Top panel of a portable tube tester. It carries all units, hard-wearing dial scales and a 3.5 kg chassis below, and earths the case. Datum: its centre. Units may be arranged freely. 3,000 a year.

- Case opening: 385 × 201 mm, corners 6.5 mm. M4 nuts in its ledges at (±50, ±92), (±150, ±92), (±184, ±45).
- Chassis nuts, M4: (−140, 24.5), (−113, −24.5), (−86, 24.5), (−59, −24.5), (25, 24.5).
- Sockets, diameter/M3 screw pitch: four 30/41.3, two 28/38.1, one each 26/38.1, 19/28.6, 15.5/22.2, 11/19, 9/17.
- Twelve control bushings, 9.525 mm, each with a 2.6 mm key 9.5 mm out; knobs sweep 18 mm.
- Meter: 70 mm barrel, 89 mm flange, three M3 screws on an 80 mm circle.
- Eight 10 mm buttons at 16 mm pitch; bank screws 138 mm apart.
- Lamps: 17.5, 17.5 and 22 mm. Four 6.35 mm jacks, 11.9 mm switch, 12 mm gland, M4 earth stud.

The panel is a flat 384 × 200 mm plate of 3 mm aluminium 5052-H32, with 0.5 mm of play all round in the case. Taken as an unpierced strip 300 mm wide over the 184 mm between screw rows, it sags 0.1 mm under the chassis's 35 N. Half the thickness would sag eight times as much.

Most sockets stand along the rear and left. The meter is at the right rear, the buttons run down the right edge, and most controls lie towards the front, near the user's hands. The five selectors in the front row are 43 mm apart, so their knobs clear each other.

The laser cuts the holes, all but the earth stud's, and engraves the scales in one set-up, so each scale is true to its shaft. The marks are 0.3 mm deep and outlast print. Most unit holes have 0.4 mm of play; each control has a second hole for its key.

The face is painted. The underside stays bare, and the ledges are kept free of paint at the screws, so the ledges and the earth stud make contact.

The part in CadQuery (millimetres):

```python
"""Panel."""

from math import cos, radians, sin
import cadquery as cq

WALL, CORNER = 1.5, 8
LID_L = 397
LID_W = 213
OVERHANG = 4.5
BODY_L, BODY_W = LID_L - 2 * OVERHANG, LID_W - 2 * OVERHANG
INSIDE_L, INSIDE_W, INSIDE_R = BODY_L - 2 * WALL, BODY_W - 2 * WALL, CORNER - WALL
PANEL_T, PANEL_GAP, SCREW_INSET = 3, 0.5, 10
FLANGE_NUTS, END_NUTS = (-150, -50, 50, 150), (-45, 45)
M3_HOLE = 3.4
M4_HOLE = 4.8
HOLE_PLAY = 0.4
BUSHING_D = 9.525
KEY_D, KEY_R = 2.6, 9.5  # each control's locating key takes the torque of its stops
TICK_R, TICK_L, FINE_TICK_L, TICK_W, TICK_DEEP = 17.5, 2.5, 1.5, 0.2, 0.3
CONTROLS = {  # places, diameter, depth, lugs, swing, ticks
    "Selector": ([(-20, -24), (22, -24)] + [(-87 + 43 * n, -62) for n in range(5)], 32, 35, 19, 270, 10),
    "Function": ([(130, -57)], 32, 35, 18, 300, 11),
    "Bias": ([(-2, 24)], 30, 18, 3, 300, 51),
    "Shunt": ([(52, 24)], 30, 32, 6, 300, 51),
    "Voltage": ([(-113, 8)], 32, 28, 20, 306, 18),
    "Line": ([(-152, -58)], 40, 28, 3, 300, 0)}
SOCKETS = {  # place, diameter, screw pitch, saddle angle, pin circle, pin diameters, pin angles: the standard bases
    "UX4": ((59, 66), 30, 41.3, 45, 16.26, (3.96, 3.18), (47, 137, 223, 313)),
    "UY5": ((16, 66), 30, 41.3, 45, 19.05, (3.18, 3.18), (30, 90, 180, 270, 330)),
    "U6A": ((-27, 66), 30, 41.3, 45, 19.05, (3.96, 3.18), range(30, 360, 60)),
    "U7B": ((-70, 66), 30, 41.3, 45, 21.72, (3.96, 3.18), (26, 78, 129, 180, 231, 282, 334)),
    "Octal": ((-110, 66), 28, 38.1, 45, 17.45, (2.36, 2.36), range(22, 360, 45)),
    "Loktal": ((-144, 62), 26, 38.1, 45, 17.45, (1.27, 1.27), range(22, 360, 45)),
    "Noval": ((-162, 29), 19, 28.6, 45, 11.89, (1.02, 1.02), range(36, 360, 36)),
    "Miniature": ((-162, 1), 15.5, 22.2, 45, 9.53, (1.02, 1.02), range(45, 360, 45)),
    "Subminiature": ((-130, 41), 9, 17, 0, 5.97, (0.5, 0.5), range(40, 360, 40)),
    "Inline": ((-103, 41), 11, 19, 0, 0, (0.5, 0.5), range(7)),
    "Acorn": ((-60, 10), 28, 38.1, 0, 22, (1.1, 1.1), (30, 90, 150, 210, 270, 330, 360))}
METER_AT = (117, 41)
METER_D = 70
METER_PCD = 80
BUTTON_X = 169
BUTTON_PITCH = 16
BUTTON_D = 10
BANK_PITCH = 138
LAMPS = {  # place, holder's thread, base, its length, bulb, overall length; no lamp fits another's holder
    "Pilot": ((-86, -27), 17.5, 9.2, 13, 10.3, 30),  # No. 47, BA9s
    "Neon": ((83, -22), 17.5, 12, 14, 14.3, 39),  # NE-45, E12
    "Fuse": ((-120, -70), 22, 15.2, 17, 19, 36.5)}  # No. 81, BA15s
JACKS = [(-43, 38), (26, 42), (65, -22), (101, -22)]
JACK_D = 6.35
TOGGLE_AT = (-165, -24)
TOGGLE_D = 11.9
GLAND_AT = (-166, 74)
GLAND_D = 12
EARTH_AT = (-146, -5)
EARTH_D = 4
LEG_SCREW_Y = 24.5
LEGS = [(-140, 1), (-113, -1), (-86, 1), (-59, -1), (25, 1)]  # x and side of each chassis nut


def polar(centre, radius, angles):
    """Points around a centre, clockwise from +y."""
    x, y = centre
    return [(x + radius * sin(radians(a)), y + radius * cos(radians(a))) for a in angles]


SCREW_X, SCREW_Y = INSIDE_L / 2 - SCREW_INSET + WALL, INSIDE_W / 2 - SCREW_INSET + WALL
PANEL_SCREWS = [(x, side * SCREW_Y) for side in (-1, 1) for x in FLANGE_NUTS]
PANEL_SCREWS += [(side * SCREW_X, y) for side in (-1, 1) for y in END_NUTS]
KEYS = [key for row in CONTROLS.values() for spot in row[0] for key in polar(spot, KEY_R, [-row[4] / 2])]  # at the start of their swing
SOCKET_SCREWS = [screw for row in SOCKETS.values() for screw in polar(row[0], row[2] / 2, (90 - row[3], 270 - row[3]))]
METER_SCREWS = polar(METER_AT, METER_PCD / 2, (0, 120, 240))
BANK_SCREWS = [(BUTTON_X, side * BANK_PITCH / 2) for side in (-1, 1)]
BUTTONS = [(BUTTON_X, BUTTON_PITCH * (n - 3.5)) for n in range(8)]
LEG_SCREWS = [(x, side * LEG_SCREW_Y) for x, side in LEGS]


def ticks():
    """Middle and length of each mark of the scales; y points outward. On the fine dials every fifth is long."""
    marks = []
    for spots, *_, swing, count in CONTROLS.values():
        for x, y in spots:
            for n in range(count):
                length = FINE_TICK_L if count > 20 and n % 5 else TICK_L
                dial = cq.Location((x, y, 0), (0, 0, 1), swing * (n / (count - 1) - 0.5))
                marks.append((dial * cq.Location((0, TICK_R + length / 2, 0)), length))
    return marks


engraved = True

screws = SOCKET_SCREWS + METER_SCREWS + BANK_SCREWS
holes = [(M4_HOLE, PANEL_SCREWS + LEG_SCREWS), (M3_HOLE, screws), (EARTH_D, [EARTH_AT])]
units = [(METER_D, [METER_AT]), (JACK_D, JACKS), (TOGGLE_D, [TOGGLE_AT]), (GLAND_D, [GLAND_AT])]
units += [(BUTTON_D + 0.6, BUTTONS), (KEY_D, KEYS)]
units += [(BUSHING_D, row[0]) for row in CONTROLS.values()]
units += [(row[1], [row[0]]) for row in (SOCKETS | LAMPS).values()]

panel = (
    cq.Workplane("XY")
    .rect(INSIDE_L - 2 * PANEL_GAP, INSIDE_W - 2 * PANEL_GAP)
    .extrude(-PANEL_T)
    .edges("|Z")
    .fillet(INSIDE_R)
)
for d, spots in holes + [(round(d + HOLE_PLAY, 1), spots) for d, spots in units]:
    panel = panel.pushPoints(spots).hole(d)
if engraved:
    for length in (TICK_L, FINE_TICK_L):
        places = [at for at, mark in ticks() if mark == length]
        panel = panel.pushPoints(places).rect(TICK_W, length).cutBlind(-TICK_DEEP)

result = panel
```
